- Covers the greased mechanism at the front of a two-jaw gripper. It carries no load, and the space behind must breathe.
- Datum: centre of the underside, X along the jaws' travel.
- Recess in the aluminium body: 54 across, 1.5 deep. Nothing may stand out of it.
- Two jaw ribs pass through, each 12 wide. Their inner ends are 15 from the axis when closed, and they move 8 outward.
- Moving parts below come within 0.33 of the underside.
- Fixing points: M3 threads at (-16, 16) and (16, -16), for countersunk ISO 7046 screws with 5.5 mm heads.
- Dry indoor use, visible to the buyer. 2,000 a year.

With 0.33 mm below and a flush front, the cover has to be a flat sheet no thicker than the recess: 1.5 mm. Stainless 304 needs no coating and polishes well. At 2,000 a year it is laser cut, which needs no blanking die.

The disc is 53.5 across, 0.25 clear all round. Two notches, open to the rim, let the ribs travel. They are 12.6 wide, 0.3 clear on each side, and end 13.5 from the axis, 1.5 short of the closed ribs. These gaps also let the space behind breathe.

The screw holes are 3.6 mm, which clears the M3 threads, and the countersunk heads centre the plate round the ribs. The countersinks are 5.7 across, which sinks the 5.5 heads. They take 1.05 of the thickness. Corners are rounded to 0.3, and tumbling takes off the burrs.

The part in FreeCAD (millimetres):

```python
"""Face plate. Origin: the middle of the underside."""

import FreeCAD as App
import Part
from FreeCAD import Vector

PLATE_D, NOTCH_W, NOTCH_X, NOTCH_FILLET = 53.5, 12.6, 13.5, 0.3
PLATE_T, PLATE_HOLE = 1.5, 3.6
SCREW_OFFSET, PLATE_SINK_D = 16, 5.7
SCREWS = [(-SCREW_OFFSET, SCREW_OFFSET), (SCREW_OFFSET, -SCREW_OFFSET)]

plate = Part.makeCylinder(PLATE_D / 2, PLATE_T)
for x in (NOTCH_X, -NOTCH_X - PLATE_D):
    plate = plate.cut(Part.makeBox(PLATE_D, NOTCH_W, PLATE_T + 2, Vector(x, -NOTCH_W / 2, -1)))

# The upright edges at the notch corners
corners = [e for e in plate.Edges if abs(e.CenterOfMass.z - PLATE_T / 2) < 1e-4]
plate = plate.makeFillet(NOTCH_FILLET, corners)

# A 90 degree countersink is as deep as it is wide on each side
sink_depth = (PLATE_SINK_D - PLATE_HOLE) / 2
for x, y in SCREWS:
    hole = Part.makeCylinder(PLATE_HOLE / 2, PLATE_T + 2, Vector(x, y, -1))
    sink = Part.makeCone(PLATE_HOLE / 2, PLATE_SINK_D / 2, sink_depth, Vector(x, y, PLATE_T - sink_depth))
    plate = plate.cut(hole).cut(sink)

result = plate
Part.show(result)
```
